This floor joins the cabinet of a mobile robot to its base; 100 are needed a year. Positions are x, y in mm from its centre. Outside it is flush with panels of 970 x 800, corner radius 80. It rests on eight pillars with M10 threads at (±80, ±250) and (±300, ±250). Four 40 mm square steel posts stand on it at (±288, ±375.5), each pressing with up to 800 N; an 80 mm high steel gusset runs inward from each, at x = ±280, to y = ±243.5. M5 screws from above hold four units, with hole rectangles of 240 x 314 round (200, 0), 180 x 134 round (-215, -165), 100 x 94 round (-215, 165) and 30 x 44 round (15, -95), and a cable post at (-7, ±8). Nobody can hold a nut below. Cables rise through a 115 mm grommet at (-170, 0). Doors stand on the long edges, and fingers must reach their flanges from below.

The posts stand 125 mm outside the pillars. A bare 3 mm plate could not carry that: 800 N on 125 mm over a 200 mm wide strip is about 335 MPa, beyond the 235 MPa of S235. The gussets take this bending, so the plate only ties posts, gussets and pillars together, and 3 mm is enough. It is weldable mild steel, laser-cut flat with no bends, and coated after welding.

The pillar holes are 11 mm for M10. The eighteen holes for the units and the cable post are 6.4 mm and take pressed-in M5 clinch nuts, so each unit is screwed down from above with one tool. At the middle of each long side a 90 x 38 mm opening lets fingers reach the door's flange. It stops 6 mm short of the edge, so the outline stays whole under the door.

The part in FreeCAD (millimetres):

```python
"""Cabinet floor."""

import FreeCAD as App
import Part
from FreeCAD import Vector

DECK_W = 800
CORNER_R = 80
BASE_L = 970
CLEAR = {2.5: 2.9, 3: 3.4, 4: 4.5, 5: 5.5, 6: 6.6, 8: 9, 10: 11}
CLINCH_HOLE = 6.4
PILLAR_X = (80, 300)
PILLAR_Y = 250
SIDES = (-1, 1)
PILLARS = [Vector(sx * x, sy * PILLAR_Y, 0) for x in PILLAR_X for sx in SIDES for sy in SIDES]
CABLE_HOLE, CABLE_HOLE_D = Vector(-170, 0, 0), 115
BRAKE_RELAY = dict(l=50, w=30, at=(15, -95))
ARM_CONTROLLER = dict(l=260, w=300, at=(200, 0))
COMPUTER = dict(l=200, w=120, at=(-215, -165))
ROUTER = dict(l=120, w=80, at=(-215, 165))
CABINET_UNITS = {"Safety relay-2": BRAKE_RELAY, "Arm controller-1": ARM_CONTROLLER, "Computer-1": COMPUTER, "Router-1": ROUTER}
CABLE_POST_X = 15
CABLE_POST_SCREWS = ((-22, -8), (-22, 8))
EAR = 14
FLOOR_T = 3


def corners(length, width, at=(0, 0)):
    return [Vector(at[0] + sx * length / 2, at[1] + sy * width / 2, 0) for sx in SIDES for sy in SIDES]


def holes(points, d, depth):
    return [Part.makeCylinder(d / 2, depth, p) for p in points]


def rounded_plate(length, width, radius, thickness, at=(0, 0)):
    box = Part.makeBox(length, width, thickness, Vector(at[0] - length / 2, at[1] - width / 2, 0))
    upright = [e for e in box.Edges if e.BoundBox.ZLength > thickness / 2]
    return box.makeFillet(radius, upright)


def ear_holes(u):
    return corners(u["l"] - 20, u["w"] + EAR, u["at"])


FLOOR_NUTS = [p for u in CABINET_UNITS.values() for p in ear_holes(u)] + [Vector(x + CABLE_POST_X, y, 0) for x, y in CABLE_POST_SCREWS]

plate = rounded_plate(BASE_L, DECK_W, CORNER_R, FLOOR_T)
cuts = holes(PILLARS, CLEAR[10], FLOOR_T)
cuts += holes([CABLE_HOLE], CABLE_HOLE_D, FLOOR_T)
cuts += holes(FLOOR_NUTS, CLINCH_HOLE, FLOOR_T)
for side in SIDES:  # fingers reach a door's flange here
    cuts.append(rounded_plate(90, 38, 10, FLOOR_T, (0, side * (DECK_W / 2 - 25))))

result = plate.cut(cuts)
Part.show(result)
```
